Inside a robot's lifting column, a reed switch, 4 mm across and 20 mm long, has to be held high up so that it senses a magnet on the moving guide ring near the top of its travel. The holder stands in a seat of 6.1 mm, 6 mm deep, whose floor is the datum and has a 3.4 mm hole for the switch's lead; the switch's middle must lie at 262 mm. At the top a collar offers a notch, 6.2 mm wide, from 352 to 359 mm. The guide ring passes with a notch 8.5 mm wide, and the column's wall lies 3.5 mm from the holder's axis. There is no load beyond light rubbing, and 100 are made a year.

A tube holds the switch, hides its lead and stands in the seat without a bracket. I choose aluminium because it doesn't draw the magnet's field away from the switch, as steel would.

The outside is 6 mm, which fits both seat and notch and leaves 0.5 mm to the column's wall and 1.25 mm on each side in the guide ring. A 0.9 mm wall gives a 4.2 mm bore for the 4 mm switch.

The tube is sawn to 358 mm. It reaches 6 mm into the collar's notch and ends 1 mm short of its floor, so it isn't squeezed when the collar goes on. Held at both ends, it stays in the ring's notch over the whole travel.

A 2 mm hole through one wall at 272 mm sets the switch. The fitter pushes it in until its tip shows there and glues it through the hole, which puts its middle at 262 mm without measuring.

The model, in FreeCAD:

```python
"""Switch stem. The upper switch is pushed in until its tip shows in the hole, and is glued through it."""

import FreeCAD as App
import Part
from FreeCAD import Vector

CHASSIS_Z = 63
CHASSIS_T = 4
DECK_T = 3
POST_L = 74
CHASSIS_TOP = CHASSIS_Z + CHASSIS_T
DECK_Z = CHASSIS_TOP + POST_L
DECK_TOP = DECK_Z + DECK_T
STROKE = 250
COLUMN_TOP = 508
COLLAR_SPIGOT = 8
FOOT_T = 8
FOOT_SPIGOT = 2
COLUMN_Z = DECK_TOP + FOOT_T
RING_Z = COLUMN_Z + 3
RING_H = 16
RING_MAGNET = (3, 4)
MAGNET_SCREW_L = 10
REED = (4, 20)
REED_PAST = 1
STEM_D = 6
STEM_WALL = 0.9
REED_SEAT_DEPTH = 6
GLUE_HOLE = 2

MAGNET_DEPTH = MAGNET_SCREW_L + RING_MAGNET[1]
RING_MAGNET_Z, REED_SEAT_Z = RING_Z + RING_H - MAGNET_DEPTH, COLUMN_Z + FOOT_SPIGOT - REED_SEAT_DEPTH
REED_Z = [REED_SEAT_Z, RING_MAGNET_Z + RING_MAGNET[1] / 2 + STROKE + REED_PAST - REED[1] / 2]
SWITCH_STEM_L, GLUE_HOLE_AT = COLUMN_TOP - COLLAR_SPIGOT + REED_SEAT_DEPTH - REED_SEAT_Z, REED_Z[1] + REED[1] - REED_SEAT_Z

stem = Part.makeCylinder(STEM_D / 2, SWITCH_STEM_L)
stem = stem.cut(Part.makeCylinder(STEM_D / 2 - STEM_WALL, SWITCH_STEM_L))
stem = stem.cut(Part.makeCylinder(GLUE_HOLE / 2, STEM_D, Vector(0, 0, GLUE_HOLE_AT), Vector(-1, 0, 0)))

result = stem
Part.show(result)
```
